- Keeps falling debris and embers off the water valve at the rear of a robot's boom.
- Datum: the water axis, and the rear face of the boom's end plate, which is of stainless steel 304.
- End plate: 119 mm wide, 8 mm thick; its top edge is 58 mm above the axis.
- Valve body: 112 mm in diameter, from 46 to 118 mm behind the plate.
- On each side a 44 mm round bonnet sticks out beyond the body, level with the axis and 70 mm behind the plate. Its setting screw must stay within reach.
- The valve is fitted from behind, and its nut is turned from below.
- The boom tilts and is sprayed constantly.
- Only 10 a year.

Debris comes from above, so a roof with short sides is enough, and the underside stays open for the nut. I bend it from 2 mm S235 sheet with two folds.

The roof lies on the end plate's top edge, 58 mm above the axis. That clears the valve body by 2 mm. Inside, the hood is 119 mm wide, so its sides fit over the plate's edges and leave 3.5 mm beside the body. It reaches 117 mm behind the plate, over practically the whole body.

At the plate the sides are 62 mm deep, for a long weld on the 8 mm edges. Behind that they rise to between 30 and 20 mm. Their lower edge then passes about 12 mm above the bonnets, which remain free to adjust. The sheet is painted against the spray. As the end plate is stainless, the weld is made with 309L filler, and the paint runs over the seam onto the plate, so that the mild steel does not rust there.

The model, in build123d:

```python
"""Hood, drawn in its place on the boom, from the boom's pivot: y points forward and z up.
The water axis lies at x = 0, z = 162, and the rear face of the end plate at y = -53."""

import math
from build123d import *

def tan(angle):
    return math.tan(math.radians(angle))


Z = Vector(0, 0, 1)
SIDES = (-1, 1)
COVER_T = 2
BOOM_W = 119
BOOM_Y = (-45, 1360)
BOOM_Z = (32, 202)
HOOD_L = 125


def folded(thickness, radius, inward, base, *flanges):
    """Bent sheet from the corners of its outside faces. The metal lies on the side inward of the base;
    each flange is (number of the face that it hangs on, corners), and its first two corners lie on the fold."""
    faces = [[Vector(corner) for corner in face] for face in (base, *(flange[1] for flange in flanges))]
    normal = (faces[0][1] - faces[0][0]).cross(faces[0][2] - faces[0][1]).normalized()
    inwards, folds = [normal if normal.dot(Vector(inward)) > 0 else -normal], []

    def away(face, point, axis):
        middle = sum(face, Vector()) / len(face) - point
        return (middle - axis * middle.dot(axis)).normalized()

    def trimmed(face, point, way, setback):
        kept, heights = [], [(corner - point).dot(way) - setback for corner in face]
        for a, b, p, q in zip(face, face[1:] + face[:1], heights, heights[1:] + heights[:1]):
            kept += [a] * (p > -1e-6) + [a + (b - a) * (p / (p - q or 1))] * (p * q < -1e-9)
        return kept

    for k, (parent, _) in enumerate(flanges, 1):
        point, axis = faces[k][0], (faces[k][1] - faces[k][0]).normalized()
        back, on = away(faces[parent], point, axis), away(faces[k], point, axis)
        inwards.append(axis.cross(on) * -inwards[parent].dot(axis.cross(back)))
        folds.append((parent, k, point, axis, back, on))
    bends = []
    for parent, k, point, axis, back, on in folds:
        angle, convex = 180 - back.get_angle(on), on.dot(inwards[parent]) > 0
        setback = (radius + thickness * convex) * tan(angle / 2)
        faces[parent], faces[k] = trimmed(faces[parent], point, back, setback), trimmed(faces[k], point, on, setback)
        bends.append((angle, setback, inwards[parent] * (radius + thickness if convex else -radius)))
    for face, way in zip(faces, inwards):
        add(Solid.extrude(Face(Wire.make_polygon(face)), way * thickness))
    for (parent, k, point, axis, back, on), (angle, setback, to_centre) in zip(folds, bends):
        ends = [[(corner - point).dot(axis) for corner in faces[n] if abs((corner - point).dot(way) - setback) < 1e-4] for n, way in ((parent, back), (k, on))]
        a, b = (point + back * setback + axis * end for end in (max(map(min, ends)), min(map(max, ends))))
        section = Face(Wire.make_polygon([a, b, b + inwards[parent] * thickness, a + inwards[parent] * thickness]))
        add(Solid.revolve(section, angle, Axis(a + to_centre, (-back).cross(on))))


def long_face(a, b, y=BOOM_Y):
    """A face along the boom between two points (x, z) of its section; the fold lies at the first."""
    return [(a[0], y[0], a[1]), (a[0], y[1], a[1]), (b[0], y[1], b[1]), (b[0], y[0], b[1])]


x, top, front = BOOM_W / 2 + COVER_T, BOOM_Z[0] + 188 + COVER_T, BOOM_Y[0]
with BuildPart() as hood:
    folded(COVER_T, 2, -Z, long_face((-x, top), (x, top), (front - HOOD_L, front)), *((0, [(s * x, front - HOOD_L, top), (s * x, front, top), (s * x, front, top - 62), (s * x, front - 15, top - 62), (s * x, front - 45, top - 30), (s * x, front - HOOD_L, top - 20)]) for s in SIDES))

result = hood.part
```
